Base of a scissor lift on a vehicle chassis; 40 a year, indoors. The lift with its load weighs about 2.7 kN. Datum: chassis centre, x lengthwise, mm.

- Chassis rails: y ±298 to ±338, x ±345; M10 at x −320, −220, 217, 335, y ±324; 8 mm dowels at (−128, ±324).
- Chassis cross walls, level with the rails' tops, bear the plate at x ±328, −196 and 52, from y ±115 out to ±298. A flat bar along each end wall's top bears it too, from x ±296 to ±326 and right across between the rails.
- Welded on: 60 × 40 channels, webs at y ±285, and an upright plate at x −350. The lift's rollers run in the channels. Its fixed feet stand on this plate at (−310, ±206) and are screwed to the upright plate.
- End wall at x 618: M6 from below at x 590, y 0 and ±160.
- Two motors, x 114 to 196, y ±125, lift out upward; cover screws M4 at (155 ± 80, ±145).
- Spring screws at (82, ±221), worked from above.
- Cables and hose rise round (−250, 105) and (−222, −105); plugs lie below (396, 0), under the chassis's sloping end cover.
- Encoder: M4 at (−130, 57) and (−130, 153). Switch: M12 × 1 at (262, 206). Hose clip: M5 at (−140, −71.5).

The rollers' share of the lift's weight runs through the welded channels. The rest comes down at the fixed feet, where the plate is only squeezed between the foot and the bar along the end wall. The channels stand 13 mm inside the rails, but the cross walls bear them too, so this plate mainly ties them together and locates them on the chassis. That allows 3.42 mm S235, laser-cut flat, 960.6 × 680 mm. Beyond x 345 no rail supports it, and there the channels act as the beams.

One dowel gets a round 8.2 mm hole. The other gets a slot 4 mm longer across the vehicle. Together they fix the position without demanding an exact distance between the two rails. The M10 screws pass through 11 mm holes.

Four windows open the plate. The one for the motors is 140 × 270 mm, and its cover screws into M4 threads cut in the plate. Two let cables and hose through, and the fourth, 88 × 380 mm, gives access to the plugs once the end cover between is off. Holes of 22 mm let a key down to the spring screws. The M5 and M6 screws go into clinch nuts.

The part in OpenSCAD (millimetres):

```openscad
// Tray plate.

$fn = 96;

T_FRAME = 3.42;
T_ARM = 12.7;
CLEAR_M10 = 11;  // clearance hole; a hole at the screw's own size is tapped
NUT_HOLE_M5 = 6.4;  // holes for self-clinching nuts
NUT_HOLE_M6 = 8.7;
SIDES = [-1, 1];  // near side first
HALF_W = 340;
BODY_X = 350;
TRAY_BOLT_X = [-320, -220, 217, 335];
TRAY_BOLT_Y = 324;
DOWEL_X = -128;
DOWEL_D = 8;
AXLE_X = 155;
REDUCER_Y = 205;
HOUSING_FLANGE_T = 10;
SWING_Y = REDUCER_Y + HOUSING_FLANGE_T + T_ARM / 2;
SPRING_X = 82;
PACK_Y = -45;
PACK_PORT_Y = -12;
HOSE_D = 13;
HOSE_Y = PACK_Y + PACK_PORT_Y;
HOSE_CLIP_X = -140;
TRAY_X = [-BODY_X, 618];
END_SCREWS_X = 590;
END_SCREWS_Y = [-160, 0, 160];
SPARE_HOLE_X = 567;
LOW_SWITCH_X = 262;
TRAY_WINDOWS = [  // x, length, y, width
    [-250, 70, 105, 130],
    [-222, 126, -105, 130],
    [396, 88, 0, 380],
    [AXLE_X, 140, 0, 270]
];
MOTOR_COVER_SCREWS = [160, 290];  // round the last window, through which the wheel motors come out
ENCODER_AT = [-130, 105];
ENCODER_SPAN = 96;
ARM_Y = 212;
OUTER_Y = ARM_Y - T_ARM / 2;
EPS = 0.1;

// From the middle of a P-clip's loop to its screw.
function clip_reach(d) = d / 2 + 8;

function corners(length, width) =
    [for (i = SIDES, j = SIDES) [i * length / 2, j * width / 2]];

module rounded(length, width, r, at = [0, 0]) {
    translate(at)
        offset(r = r)
            square([length - 2 * r, width - 2 * r], center = true);
}

// Two circles and the tangents between them.
module belted(a, ra, b, rb) {
    hull() {
        translate(a) circle(r = ra);
        translate(b) circle(r = rb);
    }
}

module holes(points, d) {
    for (p = points)
        translate([p[0], p[1], -EPS])
            cylinder(d = d, h = T_FRAME + 2 * EPS);
}

module plate() {
    difference() {
        translate([TRAY_X[0], -HALF_W, 0])
            cube([TRAY_X[1] - T_FRAME - 4 - TRAY_X[0], 2 * HALF_W, T_FRAME]);

        translate([0, 0, -EPS])
            linear_extrude(T_FRAME + 2 * EPS)
                for (w = TRAY_WINDOWS)
                    rounded(w[1], w[3], 12, [w[0], w[2]]);

        holes([for (x = concat(TRAY_BOLT_X, [SPARE_HOLE_X]), side = SIDES) [x, side * TRAY_BOLT_Y]], CLEAR_M10);
        holes([[DOWEL_X, -TRAY_BOLT_Y]], DOWEL_D + 0.2);
        translate([0, 0, -EPS])
            linear_extrude(T_FRAME + 2 * EPS)
                belted([DOWEL_X, TRAY_BOLT_Y - 2], DOWEL_D / 2 + 0.1,
                       [DOWEL_X, TRAY_BOLT_Y + 2], DOWEL_D / 2 + 0.1);
        holes([[LOW_SWITCH_X, OUTER_Y]], 12);  // M12 x 1
        holes([for (y = END_SCREWS_Y) [END_SCREWS_X, y]], NUT_HOLE_M6);
        holes([for (end = SIDES) ENCODER_AT + [0, end * ENCODER_SPAN / 2]], 4);
        holes([for (c = corners(MOTOR_COVER_SCREWS[0], MOTOR_COVER_SCREWS[1])) [AXLE_X, 0] + c], 4);
        holes([[HOSE_CLIP_X, HOSE_Y - clip_reach(HOSE_D)]], NUT_HOLE_M5);
        holes([for (side = SIDES) [SPRING_X, side * SWING_Y]], 22);  // over the spring screws
    }
}

plate();
```
